The head of a hobby robot is a hollow helmet with a tinted visor and lit eyes. It needs a floor that carries these parts and fixes them to the torso deck. Datum: centre of the deck's neck hole, on its top face.

- Deck: 1 mm thick, 10.2 mm hole, 2 mm screws from below 7.5 mm to each side.
- Helmet inside: about 35 mm wide at the front, 23 at the back, 74 long. Its lower edge rises at the back to about 32 mm, and that opening must be closed.
- Helmet screws, 2 × 10 mm, driven from below at 8.5 mm to each side and 16.25 mm behind. They also clamp the visor's roof, whose underside is 38 mm up.
- Eye board, 22 × 33 × 1 mm, upright, 11.75 mm in front, lower edge 4.5 mm up. Its 5.9 × 4.5 mm plug passes down through the neck.
- A sideways push of 16 N, 53 mm up.

Visible from behind; 1,000 a year.

Tall posts, a curved rim and a visible back in one piece call for injection moulding, in black ABS with 1.5 mm walls. Everything draws up or down: walls, posts and the long bores taper, so the mould needs no slides.

The base is a tray that follows the helmet's inside with 0.25 mm of play. At the back its floor sweeps up to 30.5 mm and closes the opening to a narrow gap.

Two hollow posts rise to 38 mm under the visor's roof. The screwdriver goes up inside them, and each screw head bears on a 1.5 mm shoulder at the top. So one pair of screws clamps base, visor and helmet.

The neck is 20 mm wide with a 9.8 mm spigot. Its bore of about 7.8 mm passes the plug, which measures 7.4 mm across its corners. The push gives 16 × 53 = 848 N mm; over the 17.5 mm from the far screw to the neck's edge that is 48 N of pull. Two slotted pillars, 8 mm high, hold the eye board by its edges.

The part in FreeCAD (millimetres):

```python
"""Head base. Tray, nape and neck, with two posts for the helmet and two slotted ones for the eye board.

The origin lies 1 mm above the deck's top face and 0.75 mm in front of the neck hole's centre; y points to the back, z up.
"""

import math
import FreeCAD as App
import Part
from FreeCAD import Vector

SHEET = 1.0
SCREW_HOLE = 2.4
PILOT = 1.6  # for 2 mm tapping screws
DRIVE_FACE, REAR_FACE = 19, -20.5
CASE_MID = (DRIVE_FACE + REAR_FACE) / 2
TORSO_MID = -CASE_MID
NECK_HIGH = 1
WALL, INSIDE_R = 1.5, 0.6
HEAD_FACE = [(7.2, -24.7), (19.3, -13)]  # corners of the face, in plan
HEAD_SIDE = [(17.8, 18), (13.2, 52)]
HEAD_BLEND = 1.5
HEAD_LEAN = 1.5  # degrees by which the walls lean in
BASE_Z, BASE_RIM = 2, 9
NAPE = [(17, BASE_Z), (36, 6), (49.4, 28.5)]
NAPE_LIP = 1  # the nape ends in an upright land, which takes the gate
HEAD_PLAY = 0.25
NECK_D, NECK_SCREW_X = 20, 7.5
NECK_SPIGOT, NECK_BORE = 9.8, 7.8  # the bore passes the eyes' plug
HEAD_POSTS = [(8.5, 17), (-8.5, 17)]
VISOR_Z = (15, 38.5)
EYE_BOARD_Y = -10.5
EYE_BOARD = (22, 33, 1.0)


def outward(a, b):
    """The normal of a side from a to b, for an outline that runs counterclockwise."""
    way = (b - a).normalize()
    return Vector(way.y, -way.x, 0)


def inset_corner(a, b, c, inset):
    """The corner b between the sides a-b and b-c, once both have moved inward."""
    n1, n2 = outward(a, b), outward(b, c)
    return b - (n1 + n2) * (inset / (1 + n1.dot(n2)))


def leave_circle(start, way, centre, radius):
    """The point where a line from start runs out of a circle."""
    way = Vector(way).normalize()
    arm = start - centre
    along = arm.dot(way)
    return start + way * (math.sqrt(along**2 - arm.dot(arm) + radius**2) - along)


def blend(centre, n1, n2):
    """Start, middle and end of a rounded corner."""
    return [centre + n * HEAD_BLEND for n in (n1, (n1 + n2).normalize(), n2)]


def head_plan(inset, z):
    """The helmet in plan. Face and back come to a slight point, for draft from the middle."""
    cheek, temple = [Vector(x, y, 0) for x, y in HEAD_FACE]
    side, back = [Vector(x, y, 0) for x, y in HEAD_SIDE]
    nose = Vector(0, cheek.y - 0.15, 0)
    tail = Vector(0, back.y + 0.25, 0)
    circle = Part.Circle(temple, side, back)
    middle, radius = circle.Center, circle.Radius

    # centres of the rounded corners
    deep = inset + HEAD_BLEND
    n_face, n_cheek, n_back = outward(nose, cheek), outward(cheek, temple), outward(back, tail)
    c1 = inset_corner(nose, cheek, temple, deep)
    c2 = leave_circle(temple - n_cheek * deep, temple - cheek, middle, radius - deep)
    c3 = leave_circle(back - n_back * deep, back - tail, middle, radius - deep)
    n2, n3 = (c2 - middle).normalize(), (c3 - middle).normalize()
    b1, b2, b3 = blend(c1, n_face, n_cheek), blend(c2, n_cheek, n2), blend(c3, n3, n_back)

    front = inset_corner(Vector(-cheek.x, cheek.y, 0), nose, cheek, inset)
    rear = inset_corner(back, tail, Vector(-back.x, back.y, 0), inset)
    half = [
        [front, b1[0]],
        b1,
        [b1[2], b2[0]],
        b2,
        [b2[2], middle + (n2 + n3).normalize() * (radius - inset), b3[0]],
        b3,
        [b3[2], rear],
    ]
    half = [[Vector(p.x, p.y, z) for p in points] for points in half]
    other = [[Vector(-p.x, p.y, z) for p in reversed(points)] for points in reversed(half)]
    edges = []
    for points in half + other:
        curve = Part.Arc(*points) if len(points) == 3 else Part.LineSegment(*points)
        edges.append(curve.toShape())
    return Part.Wire(edges)


def lean(z):
    return z * math.tan(math.radians(HEAD_LEAN))


def head_walls(inset, z0=0, z1=56, taper=1):
    """The helmet's walls from z0 to z1, so far inside its skin. With taper -1 they lean in downward from z1."""
    top = inset + lean(z1)
    return Part.makeLoft([head_plan(top - taper * lean(z1 - z0), z0), head_plan(top, z1)], True, True)


def side_view(points):
    """A shape in y and z, right through the head."""
    corners = [Vector(-60, y, z) for y, z in points]
    return Part.Face(Part.makePolygon(corners + corners[:1])).extrude(Vector(120, 0, 0))


def over_nape(inset=0):
    """All that lies above the underside of the head's base."""
    (y0, z0), (y1, z1) = NAPE[-2:]
    side = [(-50, BASE_Z), *NAPE[:-1], (2 * y1 - y0, 2 * z1 - z0), (-50, 2 * z1 - z0)]
    side = [Vector(y, z, 0) for y, z in side]
    neighbours = zip(side[-1:] + side[:-1], side, side[1:] + side[:1])
    return side_view([(p.x, p.y) for p in (inset_corner(a, b, c, inset) for a, b, c in neighbours)])


def base_body():
    """The base as a solid: a tray under the helmet, on a short neck with a spigot through the deck."""
    body = head_walls(WALL + HEAD_PLAY, 0, BASE_RIM, -1).common(over_nape())
    neck = Part.makeCone(NECK_D / 2, NECK_D / 2 + 0.2, NECK_HIGH + BASE_Z + 1, Vector(0, TORSO_MID, -NECK_HIGH))
    spigot = Part.makeCone(
        NECK_SPIGOT / 2 - 0.05, NECK_SPIGOT / 2, 2 * SHEET, Vector(0, TORSO_MID, -NECK_HIGH - 2 * SHEET)
    )
    return body.fuse(neck).fuse(spigot).removeSplitter()


def base_post_bores():
    """The screwdriver's way up inside each post."""
    top = VISOR_Z[1] - 2 * WALL
    return [Part.makeCone(2.9, 2.3, top, Vector(x, y, 0)) for x, y in HEAD_POSTS]


def base_room():
    room = head_walls(2 * WALL + HEAD_PLAY, 0, BASE_RIM, -1).common(over_nape(WALL)).Solids[0]
    floors = [
        face
        for face in room.Faces
        if isinstance(face.Surface, Part.Plane)
        and abs(face.normalAt(0, 0).z) > 0.3
        and face.CenterOfMass.z < BASE_RIM - 0.1
    ]
    return room.makeFillet(
        INSIDE_R, [edge for face in floors for edge in face.Edges if edge.BoundBox.XLength < NECK_D]
    )


def tapered_box(x, y, high, grow_x, grow_y, place):
    """A box on the middle of its bottom face, whose top is wider by so much on each side."""
    box = Part.makeWedge(
        -x / 2, 0, -y / 2, -y / 2 - grow_y, -x / 2 - grow_x,
        x / 2, high, y / 2, y / 2 + grow_y, x / 2 + grow_x,
    )
    box.rotate(Vector(0, 0, 0), Vector(1, 0, 0), 90)
    box.translate(place)
    return box


def eye_board_posts(place, high=8, taper=0.6):
    """Two posts with a slot for the board's edges. All their sides lean, round the slot's inner corners too."""
    grow = high * math.tan(math.radians(taper))
    slot_x, slot_w = EYE_BOARD[0] + 0.5, EYE_BOARD[2] + 0.3
    slot = [
        tapered_box(slot_x, slot_w, high, 0, grow, place),
        tapered_box(slot_x, slot_w, high, grow, 0, place),
    ]
    for turn, (sx, sy) in enumerate([(1, 1), (-1, 1), (-1, -1), (1, -1)]):
        corner = Part.makeCone(0, grow, high, Vector(0, 0, 0), Vector(0, 0, 1), 90)
        corner.rotate(Vector(0, 0, 0), Vector(0, 0, 1), 90 * turn)
        corner.translate(place + Vector(sx * slot_x / 2, sy * slot_w / 2, 0))
        slot.append(corner)
    posts = []
    for side in (1, -1):
        post = tapered_box(3.8, 4.4, high, -grow, -grow, place + Vector(side * EYE_BOARD[0] / 2, 0, 0))
        posts.append(post.cut(slot).removeSplitter())
    return posts


floor, post_top = BASE_Z + WALL, VISOR_Z[1] - WALL
base = base_body().cut(base_room())

nape = head_walls(WALL + HEAD_PLAY, BASE_RIM, NAPE[-1][1] + NAPE_LIP).common(over_nape().cut(over_nape(WALL)))
nape = nape.cut(Part.makeBox(120, 20, 60, Vector(-60, NAPE[-1][0], 0)))
base = base.fuse(nape).removeSplitter()

base = base.cut(
    Part.makeCone(NECK_D / 2 - WALL, NECK_D / 2 - WALL + 0.1, 4, Vector(0, TORSO_MID, WALL - NECK_HIGH))
)
neck_screws = [Vector(side * NECK_SCREW_X, TORSO_MID, -NECK_HIGH) for side in (1, -1)]
base = base.fuse([Part.makeCone(2.4, 2.2, 6, place) for place in neck_screws]).removeSplitter()
base = base.cut([Part.makeCylinder(PILOT / 2, 6, place) for place in neck_screws])
base = base.cut(
    Part.makeCone(NECK_BORE / 2 - 0.05, NECK_BORE / 2, 4 * SHEET, Vector(0, TORSO_MID, -NECK_HIGH - 2 * SHEET))
)

head_posts = [Vector(x, y, floor - 0.2) for x, y in HEAD_POSTS]
base = base.fuse([Part.makeCone(4.2, 3.6, post_top - floor + 0.2, place) for place in head_posts])
base = base.cut([Part.makeCylinder(SCREW_HOLE / 2, post_top, place) for place in head_posts])
base = base.cut(base_post_bores())

slot_y = EYE_BOARD_Y - EYE_BOARD[2] / 2
base = base.fuse(eye_board_posts(Vector(0, slot_y, floor)))

result = base.removeSplitter()
Part.show(result)
```
